Design the cushion under a removable battery in a restaurant robot.
- The battery weighs 3 kg, has a flat base of 74 × 140 mm, and is pressed down from above by a clamp.
- It stands in a folded sheet-steel tray with a floor of 75 × 141 mm inside. The bends at the floor's edges have an inside radius of 1.5 mm.
- Two M4 button heads, 7.6 mm across and 2.2 mm high, stand up from that floor on its long centre line, 50 mm either side of the middle. The battery must never touch them.
- The robot crosses door strips and rides in vans.
- The cushion stays in place when the battery is lifted out.
- 200 a year.

The cushion has to do two things: soften jolts, and keep the battery off two screw heads. At 4 mm thick, foam stands 1.8 mm above the heads before it is loaded. The battery's 29 N spreads over about 9,300 mm², only 3 kPa, but a soft open-cell foam can give way by 40% even at that, and the heads are reached at 45%. Clamp and jolts add more: with 100 N from a clamp pressed down by hand, and 147 N from the battery in a jolt of 5 g, the foam carries 247 N, or 27 kPa. So it must be a firm closed-cell foam, EPDM or polyethylene, that takes at least 35 kPa to squeeze by a quarter. It then gives less than 1 mm, and at least 0.8 mm stays above the heads.

The outline is 70 × 136 mm. That leaves 2.5 mm to each wall of the tray, enough to lie flat inside the 1.5 mm bends. Two 12 mm holes go over the 7.6 mm heads with 2.2 mm to spare all round, so the pad may be stuck down by eye.

Die cutting makes outline and holes in one stroke from sheet foam, with a cheap steel-rule die. Adhesive on the underside keeps the pad in the tray.

CAD program (FreeCAD, mm):

```python
"""Battery pad."""

import FreeCAD as App
import Part
from FreeCAD import Vector

BATTERY_SIZE = (74, 140, 150)
BOX_SCREW_Y = 50
BOX_PAD = 4
SIDES = (1, -1)


def both(x, y):
    return [(x, s * y) for s in SIDES]


BATTERY_PAD, PAD_HOLE = (BATTERY_SIZE[0] - 4, BATTERY_SIZE[1] - 4, 4), 12

width, length, radius = BATTERY_PAD
pad = Part.makeBox(width, length, BOX_PAD, Vector(-width / 2, -length / 2, 0))
corners = [e for e in pad.Edges if e.BoundBox.ZLength > BOX_PAD / 2]
pad = pad.makeFillet(radius, corners)

for x, y in both(0, BOX_SCREW_Y):
    pad = pad.cut(Part.makeCylinder(PAD_HOLE / 2, BOX_PAD + 2, Vector(x, y, -1)))

result = pad
Part.show(result)
```
